An infrared distance sensor looks out through a moulded shell at each front corner of a shop robot, and needs a dark cover that lets infrared through and keeps splashes out. The shell's inner face has a radius of 188 mm about an upright axis, with an opening 23 mm wide and 39 mm high; the sensor's 18 x 26 mm rim is fixed to the back of the cover, on the opening's centre. Yearly need: 2,000.

Smoked acrylic hides the sensor from shoppers and passes infrared. The pane is glued behind the opening, so its edge is out of sight and a knock from outside presses on the shell first.

It overlaps the opening by 3 mm all round for the glue, which makes it 29 x 45 mm. At 1.5 mm it is stiff enough for so small a span.

A flat pane would touch the curved shell only at its two upright edges and stand 14.5² / (2 x 188) = 0.56 mm off in the middle, too much for a thin, tight glue line along top and bottom. So the strip is laser-cut flat, then bent hot to an outer radius of 188 mm. Bent hot, it keeps no spring that would pull at the glue. For 2,000 simple strips a year this needs only a former, not a mould.

The model, in build123d:

```python
"""Corner window."""

import math
from build123d import *

def polar(r, bearing):
    return r * math.sin(math.radians(bearing)), -r * math.cos(math.radians(bearing))


DRUM_R = 191
WALL = 3
INSIDE_R = DRUM_R - WALL
PANE_T, PANE_LAP = 1.5, 3
CORNER_W = 23
CORNER_H = 39


def facing(bearing, r=0, z=0):
    """The upright plane that looks out at that bearing."""
    return Plane((*polar(r, bearing), z), x_dir=(*polar(1, bearing + 90), 0), z_dir=(*polar(1, bearing), 0))


def outline(points, plane=Plane.XY):
    """A closed sketch through (x, y) or (x, y, corner radius)."""
    with BuildSketch(plane) as sketch:
        with BuildLine():
            Polyline([p[:2] for p in points], close=True)
        make_face()
        for x, y, r in (p for p in points if len(p) == 3):
            fillet(sketch.vertices().sort_by_distance((x, y, 0))[0], r)
    return sketch.sketch


def oblong(x0, x1, y0, y1, r=0):
    return [(x, y, r) if r else (x, y) for x, y in ((x0, y0), (x1, y0), (x1, y1), (x0, y1))]


def turn(profile, start=0, end=360, mode=Mode.ADD):
    """Revolves an (r, z) profile about z, from one bearing to another."""
    revolve(outline(profile, facing(start - 90)), Axis.Z, end - start, mode=mode)


length = CORNER_W + 2 * PANE_LAP
height = CORNER_H + 2 * PANE_LAP
r = INSIDE_R

half = math.degrees(length / 2 / r)
with BuildPart() as strip:
    turn(oblong(r - PANE_T, r, -height / 2, height / 2), -half, half)

result = strip.part
```
